- Job: the front plate on the output of a small robot joint drive. It centres the next piece, clamps the output bearing's inner ring and holds a cable tube square.
- Datum: its front face; distances run backward. The next piece is centred on a 33 mm diameter.
- Bearing inner ring: bore 30, front face at 4 mm, flat out to 34 mm diameter; seals lie beyond.
- Gear carrier behind: front face at 7 mm, bored 9.4. Its shoulder backs the bearing's inner ring at 12 mm. It has six M3 threads on a 22 mm circle at 0, 60, 120° and so on, and two 4 mm dowels on that circle at 30 and 210°, which run forward into the next piece.
- A sun gear spins behind 13.8 mm.
- Cable tube: 6 outside, 5 inside, front end at 2.5 mm. A 3.5 mm bundle leaves it forward.
- Load: 35 N m peak, passed on by the dowels. At the ankles a crank adds 1.46 kN sideways, 14 mm ahead of the datum.
- 30,000 a year.

The crank's side load acts 18 mm ahead of the bearing's face and tilts the flange there with 1,460 × 0.018 = 26 N m, so it must sit hard on the bearing. Its 33 mm rim bears on the inner ring's flat land and stays off the seals. The spigot of 30.012 is a light press in the ring. It ends 0.1 mm short of the carrier, so the six screws squeeze the ring and not the carrier's face.

The dowels carry the torque straight through to the next piece and only key the flange. That makes 6061-T6 strong enough. It is turned in two chuckings, drilled 3.4 for the screws and reamed 4 for the dowels.

A 9 mm hub runs back to 13.3 mm, inside the carrier and clear of the sun gear. Its long 6.04 bore keeps the tube square. The tube stops on a lip bored 4.9, which covers its edge, and the mouth flares forward so that the cable can bend.

The model, in build123d:

```python
"""Small output flange."""

import math
from collections import namedtuple
from build123d import *

Gearing = namedtuple("Gearing", "ring teeth planets pin face")
Size = namedtuple("Size", "name r bore race gap stator flange circle screw dowel mounts mount_circle coupler flats tube module thread rated peak speed gears longer", defaults=(0,))
LARGE = Size("Large", 36, 40, 56, 44, 66, 43, 30, 4, 5, 6, 64, 52, 44, 9, 0.55, 60, 21, 60, 1090, Gearing(57, 96, 3, 4, 5.9))
SMALL = Size("Small", 28, 30, 42, 33, 51, 33, 22, 3, 4, 4, 49, 42, 35, 6, 0.4, 45, 12, 35, 1890, Gearing(43, 96, 3, 4, 5.9))
KNEE_DRIVE = LARGE._replace(name="Knee", mounts=10, thread=64, rated=36, peak=100, gears=Gearing(62, 104, 4, 5, 6.5), longer=7)
RACE_Z = -4
SPIGOT_Z = -7
GEARS_Z = -12
TUBE_WALL, TUBE_Z = 0.5, (-55, -2.5)
RING_PRESS = 0.012
SLIP = 0.04
CLEAR = {2: 2.2, 3: 3.4, 4: 4.5}
PITCH = {2: 0.4, 3: 0.5, 4: 0.7, 5: 0.8, 6: 1, SMALL.thread: 0.75, LARGE.thread: 0.75, KNEE_DRIVE.thread: 0.75}


def ring_of(r, count, first=0.0):
    return [(r * math.cos(a), r * math.sin(a)) for a in (math.radians(first + k * 360 / count) for k in range(count))]


def output_screws(size):
    return ring_of(size.circle / 2, 6)


def output_dowels(size):
    return ring_of(size.circle / 2, 2, 30)


DOWN = (0, 0, -1)


def one(shape):
    """The main solid of a boolean's result."""
    return max(shape.solids(), key=lambda solid: solid.volume) if len(shape.solids()) > 1 else shape.solids()[0]


Drilling = namedtuple("Drilling", "at way d depth kind through", defaults=("plain", True))
SUNK_HEAD = {CLEAR[d]: 2.24 * d for d in (3, 4)}  # ISO 10642, by the hole


def drill(holes):
    """Cuts holes into the part being built; a blind one ends in the drill's point, a dowel's is flat."""
    bits = []
    for hole in holes:
        at, way = Vector(hole.at), Vector(hole.way)
        core = (hole.d - PITCH[hole.d] if hole.kind == "tap" else hole.d) / 2
        mouth = [(SUNK_HEAD[hole.d] / 2 + 0.1, -0.1), (hole.d / 2, (SUNK_HEAD[hole.d] - hole.d) / 2)] if hole.kind == "sunk" else [(hole.d / 2, -1.5)]
        bottom = hole.depth + (2 * PITCH[hole.d] if hole.kind == "tap" else 0)
        step = [(core, hole.depth), (core, bottom)] if hole.kind == "tap" else []
        point = [(0, hole.depth)] if hole.through or hole.kind == "dowel" else [*step, (0, bottom + 0.6 * core)]
        frame = Plane(at, z_dir=way)
        profile = [frame.from_local_coords((0.8 * r, 0.6 * r, z)) for r, z in ((0, mouth[0][1]), *mouth, (hole.d / 2, hole.depth), *point)]
        bits.append(Solid.revolve(Face(Wire.make_polygon(profile)), 360, Axis(at, way)))
    if bits:
        add(bits, mode=Mode.SUBTRACT, clean=False)


def finished(part, **notes):
    """The piece, with what its programs need to know about it."""
    piece = Part([one(part.part)])
    piece.notes = notes
    return piece


def turn_profile(points):
    """Revolves (radius, z) points about z into the part being built."""
    revolve(Face(Wire.make_polygon([(r, 0, z) for r, z in points])), Axis.Z, clean=False)


def turned_piece(outer, inner, holes=(), milled=(), **notes):
    """A round piece from its outer and inner profile, both from the top down, less what is milled away."""
    with BuildPart() as part:
        turn_profile([*outer, *(inner[::-1] or [(0, outer[-1][1]), (0, outer[0][1])])])
        if milled:
            add(list(milled), mode=Mode.SUBTRACT)
        drill(holes)
    return finished(part, outer=outer, inner=inner, holes=holes, **notes)


size = SMALL

r, spigot, tube, end = size.flange / 2, (size.bore + RING_PRESS) / 2, (size.tube + SLIP) / 2, GEARS_Z - 1.3
hub, lip = size.tube / 2 + 1.5, size.tube / 2 - TUBE_WALL - 0.05
outer = [(r - 0.4, 0), (r, -0.4), (r, RACE_Z), (spigot, RACE_Z), (spigot, SPIGOT_Z + 0.5), (spigot - 0.4, SPIGOT_Z + 0.1), (hub, SPIGOT_Z + 0.1), (hub, end + 0.4), (hub - 0.4, end)]
inner = [(lip + 2.2, 0), (lip + 0.9, -0.5), (lip + 0.2, -1.3), (lip, -2), (lip, TUBE_Z[1]), (tube, TUBE_Z[1]), (tube, end + 0.3), (tube + 0.3, end)]
holes = [Drilling((x, y, 0), DOWN, CLEAR[size.screw], 7.5) for x, y in output_screws(size)] + [Drilling((x, y, 0), DOWN, size.dowel, 7.5, "dowel") for x, y in output_dowels(size)]

result = turned_piece(outer, inner, holes)
```
